- Petrol tank of a 25 kg unmanned aeroplane: at least 4.8 litres, 12 tanks a year.
- Datum: floor's top, on the centreline, at the front bulkhead's aft face; x left, y aft, z up.
- Bay: 160 mm wide between girders, 357 long, 165 high at the sides. The tank is lowered in from above.
- Two sponge pads, 4 mm thick, lie on the floor at y 125 and 250, under 20 mm straps.
- The wing joiner, a 25 mm tube along x, crosses the bay at y 217, z 116. It slides in after the tank.
- Filler: at x 28, y 92, through a rubber seal of 29 mm bore in a well whose floor is at z 183.
- Fuel hose leaves aft through the rear bulkhead at x 28, z 167.
- Both openings take bought 24 mm expanding plugs: the filler's is vented, and the outlet's carries the fuel tube.
- Carries 40 N of fuel, with vibration.

A tank kept below the joiner would hold about 4.5 litres, which is too little, so this one surrounds it. A hollow, seamless body with a tunnel through it suits rotational moulding in HDPE, which stands petrol, and the mould is affordable for 12 a year.

The body is 152 × 286 × 145 mm with 3 mm walls and holds about 5.4 litres. It clears the girders by 4 mm a side. Edges have 16 mm radii, so the powder coats them evenly and the straps don't cut in.

Both necks stand at x 28, so the mould parts there, through both. The tunnel is narrowest in the same plane, 31 mm, and opens to 35 at each side, so each half draws its own core. That leaves 3 mm round the joiner at the waist.

The necks are 30 mm outside, a squeeze in the 29 mm seal, and are drilled to 24 for the plugs. The filler neck rises to z 193, 10 mm above the well's floor; the outlet stops at z 159, below the hose's way out.

The part in CadQuery (millimetres):

```python
"""Fuel tank.

The origin is on the ground under the aircraft's nose tip; the brief's datum lies at x 0, y 825, z 231. The axes run the same ways.
"""

import cadquery as cq

FILLER_X = 28
FILLER_Y = 917
THICK_PLY = 9
FLOOR_Z = 222
TANK_W, TANK_Y, TANK_TOP, TANK_R, TANK_WALL, TUNNEL_D, TUNNEL_FLARE = 152, (880, 1166), 380, 16, 3, (31, 35), 6  # 5.4 litres; tunnel: waist, mouths
TANK_PAD = (120, 30, 4)
NECK_D = 30
NECK_BORE = 24
NECK_BLEND = 3
NECK_TOP = 424
OUTLET_Y = 1120
OUTLET_TOP = 390
ROOT_X = 130
ROOT_Y = 965
ROOT_Z = 344
INCIDENCE = 2
SPAR_AT = (77, 6)

INNER_AT = cq.Location((ROOT_X, ROOT_Y, ROOT_Z), (1, 0, 0), -INCIDENCE)
JOINER_P = (INNER_AT * cq.Location((-ROOT_X, *SPAR_AT))).toTuple()[0]
FLOOR_TOP = FLOOR_Z + THICK_PLY
TANK_Z = FLOOR_TOP + TANK_PAD[2]
TANK_NECKS = ((FILLER_Y, NECK_TOP), (OUTLET_Y, OUTLET_TOP))  # both lie in the mould's parting, above the fuel


def tank_body(inset=0):
    half, (front, back), (waist, mouth) = TANK_W / 2 - inset, TANK_Y, (d / 2 + inset for d in TUNNEL_D)
    body = (
        cq.Workplane("XY", origin=(0, front + inset, TANK_Z + inset))
        .box(2 * half, back - front - 2 * inset, TANK_TOP - TANK_Z - 2 * inset, centered=(True, False, False))
        .edges()
        .fillet(TANK_R - inset)
    )
    for y, top in TANK_NECKS:
        r, base, foot = NECK_D / 2 - inset, TANK_TOP - inset, NECK_D / 2 + NECK_BLEND + 0.5
        blend = NECK_BLEND + inset
        neck = (
            cq.Workplane("XZ", origin=(FILLER_X, y, 0))
            .moveTo(0, base - 2)
            .lineTo(foot, base - 2)
            .lineTo(foot, base)
            .lineTo(r + blend, base)
            .tangentArcPoint((r, base + blend), relative=False)
            .lineTo(r, top - inset)
            .lineTo(0, top - inset)
            .close()
            .revolve(360, (0, 0, 0), (0, 1, 0))
        )
        body = body.union(neck)
    ends = [[(s * half, mouth), (s * half, mouth + 8), (s * (half + 1), mouth + 8), (s * (half + 1), 0)] for s in (1, -1)]
    points = [cq.Vector(x, y, 0) for x, y in [(FILLER_X, waist), *ends[0], *ends[1][::-1]]]
    profile = cq.Face.makeFromWires(cq.Wire.makePolygon(points, close=True))
    profile = profile.fillet2D(TUNNEL_FLARE - inset, [v for v in profile.Vertices() if abs(v.Y - mouth) < 1e-6])
    # for the wing joiner
    tunnel = (
        cq.Workplane("XY")
        .add(profile.outerWire())
        .toPending()
        .revolve(360, (0, 0, 0), (1, 0, 0))
        .translate(JOINER_P)
    )
    return body.cut(tunnel)


tank = tank_body().cut(tank_body(TANK_WALL))
for y, top in TANK_NECKS:
    bore = cq.Workplane("XY", origin=(FILLER_X, y, top - TANK_WALL)).circle(NECK_BORE / 2).extrude(2 * TANK_WALL)
    tank = tank.cut(bore)

result = tank
```
